A power lead of Ø6 mm enters a fixed aluminium sleeve at a robot's hip and lies coiled inside. As the hip turns through 300° the coil tightens, then opens until it lies against the sleeve's bore. Please design the piece that holds the lead where it enters, so that none of this movement reaches the lead outside.

The sleeve is Ø90 inside and Ø96 outside. Its slot is 10 mm wide and 8.5 mm high, open at the sleeve's rim, and crosses the wall at 45° to the radius. A flange that turns with the hip passes 0.5 mm over the rim, and the piece may not touch it. The lead arrives with its plug, 16 x 8 mm, already fitted. Each sleeve has a second slot for the opposite hand, which stays without a lead but must be filled too, since the coil may not rub on an edge. It is dry there, with some dust. With two sleeves in a robot we need 1,600 pieces a year.

The piece must grip a lead whose plug is far too big for the hole, so it opens. I make it a soft block of EPDM, pressed in a mould, with a 0.5 mm slit from the bore to one face. The lead is laid in through the slit, and the block is pushed into the slot.

The block is 10.1 mm wide, 0.1 more than the slot, so that the slot's sides press it onto the lead. The bore is 5.7 mm, so that it grips the 6 mm lead all round. It runs at 45° to the sleeve's radius, as the slot does. The block is 8.5 mm high, level with the rim. Rubber and lead together have a section of 88 mm² and the slot has 85 mm², so over its 10 mm width the top swells by about 0.3 mm and stays 0.2 mm clear of the turning flange. The tolerance on the height must therefore lie wholly below 8.5 mm.

Outside, a collar 1.5 mm thick and 14 mm wide laps over the slot's edges and, with the block bonded in, holds it against a pull from the coil. The inner face follows the Ø90 bore, and the coil finds no step. The same piece fills the empty slot, where only its soft-edged bore and slit stay open.

CAD program (CadQuery, mm):

```python
"""Sleeve clamp. Fills the sleeve's slot, with a collar outside; it opens at its slit to take the lead, and the slot squeezes it shut."""

import math
import cadquery as cq

LEAD_D = 6


def polar(radius, angle, centre=(0, 0)):
    return centre[0] + radius * math.cos(math.radians(angle)), centre[1] + radius * math.sin(math.radians(angle))


MOUNT_LIP = 5
COIL_ROOM = (11.5, 19.5)
CLAMP_BORE = LEAD_D - 0.3
CLAMP_SLIT = 0.5
CLAMP_GRIP = 0.1
SLEEVE_D = 96
SLEEVE_BORE = 90
SLEEVE_SEAT = MOUNT_LIP + 5
SLEEVE_END = COIL_ROOM[1] - 0.5
SLEEVE_SLOT_FLOOR = SLEEVE_SEAT + 0.5
SLEEVE_SLOT = (22, 10)
SLEEVE_ENTRY = cq.Plane(
    origin=(*polar((SLEEVE_D + SLEEVE_BORE) / 4, -19), (SLEEVE_SLOT_FLOOR + SLEEVE_END) / 2),
    xDir=(*polar(1, 116), 0),
    normal=(0, 0, 1),
)

(length, width), half = SLEEVE_SLOT, (SLEEVE_END - SLEEVE_SLOT_FLOOR) / 2
axis = SLEEVE_ENTRY.toLocalCoords(cq.Vector(0, 0, 0)).toTuple()[:2]

sleeve = cq.Workplane("XY").moveTo(*axis).circle(SLEEVE_D / 2).extrude(half, both=True)
ring = (
    cq.Workplane("XY")
    .moveTo(*axis)
    .circle((SLEEVE_D + 3) / 2)
    .circle(SLEEVE_BORE / 2)
    .extrude(half, both=True)
)
bore = cq.Workplane("YZ").circle(CLAMP_BORE / 2).extrude(length, both=True)
slit = cq.Workplane("XY").box(2 * length, CLAMP_SLIT, half, centered=(True, True, False))

clamp = (
    cq.Workplane("XY")
    .box(2 * length, width + 4, 2 * half)
    .cut(sleeve)
    .union(cq.Workplane("XY").box(length + 8, width + CLAMP_GRIP, 2 * half))
    .intersect(ring)
    .cut(bore)
    .cut(slit)
)

result = clamp
```
